A drone on show stands on a post, and its keel is a channel of 2 mm sheet, too thin to hold the post by itself. Please design the crosspiece that carries the post's load to the channel's walls. Two sit side by side, so 20 a year.

Datum: the channel's centreline and the top of its floor.

- Inside width 224 mm, inner corner radius 2 mm.
- The cargo floor rests 25 mm up.
- The post's socket is held from below by M5 screws, two into each crosspiece at x = ±29 mm, reaching 11 mm in.
- An M5 × 0.5 plunger switch stands at x = 0 in one of them.
- Each channel wall has 4.4 mm holes 9 and 20 mm up.

Worst load: 1.15 kN, up or down, at each of the two socket screws together. Indoor use.

The piece is a short beam, held at its ends and loaded 83 mm in from each. I cut it from 10 mm 6061-T6 plate by laser, standing on edge to use the full 25 mm height under the cargo floor.

The weak section is at a socket screw, where the 5 mm hole leaves 5 mm of width: 5 × 25²/6 = 521 mm³. The stress is 1,150 × 83 / 521 = 183 MPa, against about 240 MPa at yield.

- Length is 224 mm, wall to wall, with two M4 threads 12 mm deep in each end to match the wall holes.
- The lower corners are cut off by 3 mm, or they would ride on the channel's 2 mm bend radius.
- Both beams get the middle hole for the switch, tapped M5 × 0.5, so there is one part to make and no wrong place to fit it.

CAD program (build123d, mm):

```python
"""Post beam. Two of them, screwed to the keel's walls, take the post's moment; y points up from the beam's mid-height, 12.5 mm above the top of the keel's floor. The heights in the constants count from the aircraft's thrust line. The socket is screwed to them from below, and stays on the post."""

import math
from build123d import *

SOCKET_PCD = 82
KEEL_X = 114
KEEL_Z = -197
KEEL_T = 2
BEAM_SIDE = 25
POST_BEAM_T = 10
BEAM_SCREW_ZS = (-186, -175)
FLOOR_Z = KEEL_Z + KEEL_T + BEAM_SIDE
CUT = Mode.SUBTRACT


def cos(angle):
    return math.cos(math.radians(angle))


def rod(a, b, d):
    a, b = Vector(a), Vector(b)
    return Solid.make_cylinder(d / 2, (b - a).length, Plane(a, z_dir=b - a))


SOCKET_X = SOCKET_PCD / 2 * cos(45)
BEAM_Z = FLOOR_Z - BEAM_SIDE / 2
BEAM_TAP = 12

half = KEEL_X - KEEL_T
with BuildPart() as part:
    with BuildSketch() as outline:
        Rectangle(2 * half, BEAM_SIDE)
        chamfer(outline.vertices().group_by(Axis.Y)[0], KEEL_T + 1)
    extrude(amount=POST_BEAM_T / 2, both=True)
    add([rod((x, -BEAM_SIDE, 0), (x, BEAM_SIDE, 0), 5) for x in (-SOCKET_X, 0, SOCKET_X)], mode=CUT)
    add([rod((side * half, z - BEAM_Z, 0), (side * (half - BEAM_TAP), z - BEAM_Z, 0), 4) for side in (1, -1) for z in BEAM_SCREW_ZS], mode=CUT)

result = part.part
```
